On an indoor robot's base, a removable plastic cover has to be held to the edge of a 5 mm steel base plate by a screw that goes in from the side, and this part gives that screw its hold at four places, so 600 are needed a year. Measured from the plate's top edge, the screw's axis is 34 mm up, where the 3 mm thick cover's inner face stands level with the plate's edge; the cover leans inward by 2° from the vertical, the screw is square to it, and the hole is countersunk for an M3 x 8 screw. The cover's weight rests elsewhere, so the part sees only knocks from shoes and the pull of the screw, on a floor that is mopped daily.

The screw needs a firm thread a short way above the plate, so a bent angle is enough. It is laser-cut from 3 mm mild steel, bent once and welded to the steel plate, which leaves no loose fastener under the cover.

The upright leg leans in by 2°, so that it lies parallel to the cover, and its face stands 0.2 mm behind the cover's inner face to leave room for the coating. The leg rises 44 mm, 10 mm past the screw. At 3 mm the steel gives an M3 thread six pitches, and the 8 mm screw reaches right through it.

The foot reaches 28 mm inward from the cover's line. After the bend, about 19 mm of it lies flat on the plate for the weld. The strip is 20 mm wide with rounded corners, because hands reach past it during service.

CAD program (build123d, mm):

```python
"""Cover bracket. Welded to the base plate's edge, for a cover screw that goes in from the side. z = 0 is the plate's top; x runs outward from the cover's outer face at its rim, so the plate's edge lies at x = -4."""

import math
from build123d import *

WALL = 3
BOND = 0.1  # half the gap between the cover's inner face and the leg, left for the coating
COVER_Z = 30
COVER_DRAFT = 2
STRIP_CORNER = 3
PLATE_Z = 21
PLATE_T = 5
PLATE_TOP = PLATE_Z + PLATE_T
BRACKET_T = 3
BRACKET_WIDTH = 20
BRACKET_FOOT = 28
BRACKET_H = 44
BRACKET_SCREW = 34


def peg(plane, d, z0, z1):
    """A cylinder on a plane's normal, from z0 to z1."""
    return Solid.make_cylinder(d / 2, z1 - z0, plane.offset(z0))


def strip(line, thickness):
    """The side view of a strip that is bent at the corners of its middle line, with an inside radius of one thickness."""
    points = [Vector(p) for p in line]
    lefts = [(b - a).normalized().rotate(Axis.Z, 90) for a, b in zip(points, points[1:])]
    mitres = [lefts[0], *((a + b) / (1 + a.dot(b)) for a, b in zip(lefts, lefts[1:])), lefts[-1]]
    sides = {side: [p + m * side * thickness / 2 for p, m in zip(points, mitres)] for side in (1, -1)}
    with BuildSketch() as view:
        with BuildLine():
            Polyline(*sides[-1], *sides[1][::-1], close=True)
        make_face()
        for k, (a, b) in enumerate(zip(lefts, lefts[1:]), 1):
            for side, corners in sides.items():
                fillet(view.vertices().sort_by_distance(corners[k])[0], thickness if side * a.cross(b).Z > 0 else 2 * thickness)
    return view.sketch


def bent(line, thickness, width):
    """A bent strip with rounded ends: line lies in x and z, the width along y."""
    with BuildPart() as part:
        with BuildSketch(Plane.XZ):
            add(strip(line, thickness))
        extrude(amount=width / 2, both=True)
        ends = [Vector(x, y, z) for x, z in (line[0], line[-1]) for y in (-width / 2, width / 2)]
        fillet([min(part.edges(), key=lambda e: (e.center() - end).length) for end in ends], STRIP_CORNER)
    return part.part


COVER_SIDE = Plane((0, 0, COVER_Z - PLATE_TOP), x_dir=(0, 1, 0), z_dir=(math.cos(math.radians(COVER_DRAFT)), 0, math.sin(math.radians(COVER_DRAFT))))  # as a bracket sees it
BRACKET_LAND = COVER_SIDE.shift_origin(COVER_SIDE.from_local_coords((0, BRACKET_SCREW + PLATE_TOP - COVER_Z)))
BRACKET_FACE = BRACKET_LAND.offset(-WALL - 2 * BOND)
BRACKET_TIP = COVER_SIDE.from_local_coords((0, BRACKET_H + PLATE_TOP - COVER_Z, -WALL - 2 * BOND - BRACKET_T / 2))
BRACKET_LINE = ((-BRACKET_FOOT, BRACKET_T / 2), (BRACKET_TIP.X + (BRACKET_TIP.Z - BRACKET_T / 2) * math.tan(math.radians(COVER_DRAFT)), BRACKET_T / 2), (BRACKET_TIP.X, BRACKET_TIP.Z))

with BuildPart() as bracket:
    add(bent(BRACKET_LINE, BRACKET_T, BRACKET_WIDTH))
    add(peg(BRACKET_FACE, 3, -BRACKET_T - 1, 1), mode=Mode.SUBTRACT)

result = bracket.part
```
